Two small linear actuators lie side by side in a channel of 2 mm aluminium sheet, 71 mm wide inside with 2 mm bend radii, in the back pack of a powered glove, and their front ends need a support, 50 a year. Their 12 x 12 mm tubes are 15.5 mm apart with axes 8 mm above the channel's floor; they end 3 mm behind a row of two 3.4 mm holes in the floor, 15.5 mm each side of the centreline, and 9 mm rods run out over that row. Pins at the rear take the thrust of up to 59 N, so this piece only locates the tubes, and a plate flush on their tops is held to it by 2.2 mm tapping screws that reach 5.9 mm in, 32.3 mm each side of the centre and 11 mm behind the row.

With the thrust taken elsewhere, little strength is needed. It is printed in PLA, standing on its underside, so the channels for the tubes open upward and need no supports.

The block is 14 mm long, 14 mm high and 70.6 mm wide, which leaves 0.2 mm a side in the frame. Its lower corners are chamfered 2 mm to clear the sheet's bends. The two channels are 12.4 mm wide and 12 mm deep, so the tubes drop in from above and finish flush for the plate. Under them 2 mm of floor remains, and 3.1 mm of wall between them.

The frame's holes lie ahead of the tubes, so a 2 mm foot reaches forward to them. It carries two bosses 5.8 mm in diameter and 9.5 mm high, with 2.3 mm pilot holes for tapping screws from below. They stand outside the rods, 0.35 mm clear.

The plate's screws go into the solid ends of the block, in 1.7 mm pilot holes 6.5 mm deep.

CAD program (build123d, mm):

```python
"""Saddle. x runs forward along the tubes, with the row of holes at x = 80; the channel's floor is at z = 2 and its centreline at y = 0."""

from build123d import *

SIDES = (-1, 1)  # the two sides of the centreline
SMALL_PILOT = 1.7
SMALL_L = 6.5
LARGE_SCREW = 2.9
LARGE_PILOT = 2.3
LARGE_L = 9.5
SHEET_T = 2
SHEET_R = 2
ACTUATOR_PITCH, ROD_Z = 15.5, 10
CHANNELS = [k * ACTUATOR_PITCH for k in (0.5, -0.5)]  # y of the two tubes' axes
EYE_X = 7
TUBE_W = 12
MOUNT_W = 66
SADDLE_X = 62
SADDLE_L = 14
SADDLE_W = 70.6
SADDLE_FOOT_X = 80
BRIDGE_SCREW_Y = 32.3
SADDLE_Z = ROD_Z + TUBE_W / 2
BRIDGE_SCREWS = [(SADDLE_X + SADDLE_L / 2, side * BRIDGE_SCREW_Y, SADDLE_Z) for side in SIDES]
MOUNT_SCREWS = [(x, side * ACTUATOR_PITCH) for x in (EYE_X, SADDLE_FOOT_X) for side in SIDES]
FROM_REAR = (Align.MIN, Align.CENTER, Align.MIN)
STANDING = (Align.CENTER, Align.CENTER, Align.MIN)
CUT = Mode.SUBTRACT

with BuildPart() as saddle:
    with BuildSketch(Plane.YZ.offset(SADDLE_X)) as section:
        with Locations((0, SHEET_T)):
            Rectangle(SADDLE_W, SADDLE_Z - SHEET_T, align=(Align.CENTER, Align.MIN))
        chamfer(section.vertices().group_by(Axis.Y)[0], SHEET_R)
        with Locations([(y, ROD_Z) for y in CHANNELS]):
            Rectangle(TUBE_W + 0.4, TUBE_W, mode=CUT)
    extrude(amount=SADDLE_L)
    with Locations((SADDLE_X + SADDLE_L, 0, SHEET_T)):  # foot, with two bosses outside the rods
        Box(2 * (SADDLE_FOOT_X - SADDLE_X - SADDLE_L), MOUNT_W, SHEET_T, align=FROM_REAR)
    with Locations([(x, y, SHEET_T) for x, y in MOUNT_SCREWS[2:]]):
        Cylinder(LARGE_SCREW, LARGE_L, align=STANDING)
        Cylinder(LARGE_PILOT / 2, LARGE_L, align=STANDING, mode=CUT)
    with Locations(BRIDGE_SCREWS):
        Hole(SMALL_PILOT / 2, SMALL_L)

result = saddle.part
```
